Two 5 mm plastic plates of a robot's head must be held 56 mm apart, face to face, by a support at each rear corner. An M3 x 10 screw comes through the lower plate, and an M3 x 14 through the upper plate and a 3 mm foot on top of it; the plate holes are 3.2 mm, and each screw is tightened to about 250 N. A jaw swings past about 15 mm from the support's centreline. The robot is used indoors, the supports are visible, and 400 are required each year.

A plain round post with a thread in each end is enough here. I turn it from 6 mm 6061 aluminium bar, cut to 56 mm, and anodise it black because it shows.

The diameter is set by the plastic under it. After a 0.1 mm chamfer the end bears on 18 mm2 round the 3.2 mm hole, so 250 N presses with 14 MPa. A 5 mm post would leave 10 mm2 and 25 MPa, too much for plastic that must not creep. At 3 mm radius it stays about 12 mm clear of the jaw.

The lower screw enters by 10 - 5 = 5 mm, and the upper by 14 - 8 = 6 mm. Both ends have 8 mm of full thread, so neither screw bottoms, and the post can go in either way up. The tapping drill runs 1.5 mm deeper.

The model, in CadQuery:

```python
"""Head post."""

import cadquery as cq

M3 = 3
BURR = 0.1
HORN_TOP = 16
CRADLE = 32  # from the mounting ears of a jaw's servo to the end of the boss under its case
STANDOUT = 1  # gap between that boss and the flanged bearing in the lower plate, before JAW_DROP is added
FLANGE_T = 1
PIVOT_FACE = CRADLE + STANDOUT + FLANGE_T
SPAN = HORN_TOP + PIVOT_FACE  # between the two plates of a joint
POST_D = 6
SPACER_THREAD = 8
JAW_DROP = 6  # the plates of the head stand so much further apart than those of other joints
HEAD_SPAN = SPAN + JAW_DROP

d = POST_D
length = HEAD_SPAN

post = cq.Workplane("XY").circle(d / 2).extrude(length).edges("%CIRCLE").chamfer(BURR)

for end, inward in ((0, 1), (length, -1)):
    plane = cq.Workplane("XY", origin=(0, 0, end))
    post = post.cut(plane.circle(M3 / 2).extrude(inward * SPACER_THREAD))
    post = post.cut(plane.circle((M3 - 0.5) / 2).extrude(inward * (SPACER_THREAD + 1.5)))

result = post
```
